Behind its main support, a moving tray deck rests on two of these pillars, 38 mm either side of its middle, which hold it 45 mm above a flat aluminium wing while an M4 screw runs down the axis of each. From that axis, the edges of a slot in a fixed cover lie 9.5 mm behind and 11 mm in front, and screw heads on the wing begin 9.75 mm away on both sides. An air slide may press with 50 N on a tray's outer corner, 87 mm from the middle and 55.5 mm behind the main support, which is 41.5 mm in front of the pillars; one pillar then carries 50 x 55.5 / (2 x 41.5) + 50 x 87 / (2 x 38) = 91 N. Eighty a year are required.

Height is the size that counts here. A pair of pillars 0.1 mm too tall would tilt a 74 mm tray by 0.1 x 74 / 41.5 = 0.18 mm from front to back. So both end faces are milled, 45 mm apart, on a plain block of 6061-T6, which is then anodised.

The section is 14 mm along the travel and 12 mm across it. Across, that leaves 3.5 mm to the nearer edge of the cover's slot and 3.75 mm to the screw heads on the wing. Strength asks for far less: 91 N on 14 x 12 − π/4 x 4.5² = 152 mm² is 0.6 MPa.

A 4.5 mm hole runs the whole length. The M4 screw clamps deck, pillar and wing in one stack, so the pillar needs no thread, and it fits either way up.

The model, in FreeCAD:

```python
"""Tray pillar."""

import FreeCAD as App
import Part
from FreeCAD import Vector

CLEAR = {3: 3.4, 4: 4.5, 5: 5.5, 6: 6.6, 8: 9, 10: 11}
BASE_T = 10
GUIDE_T = 16
GUIDE_TOP = BASE_T + GUIDE_T
WING_T = 8
PILLAR_L = 14
PILLAR_W = 12
DECK_Z = 79


def make_tray_pillar():
    tall = DECK_Z - GUIDE_TOP - WING_T
    pillar = Part.makeBox(PILLAR_L, PILLAR_W, tall, Vector(-PILLAR_L / 2, -PILLAR_W / 2, -tall))
    hole = Part.makeCylinder(CLEAR[4] / 2, tall, Vector(0, 0, -tall))
    return pillar.cut(hole)


result = make_tray_pillar()
Part.show(result)
```
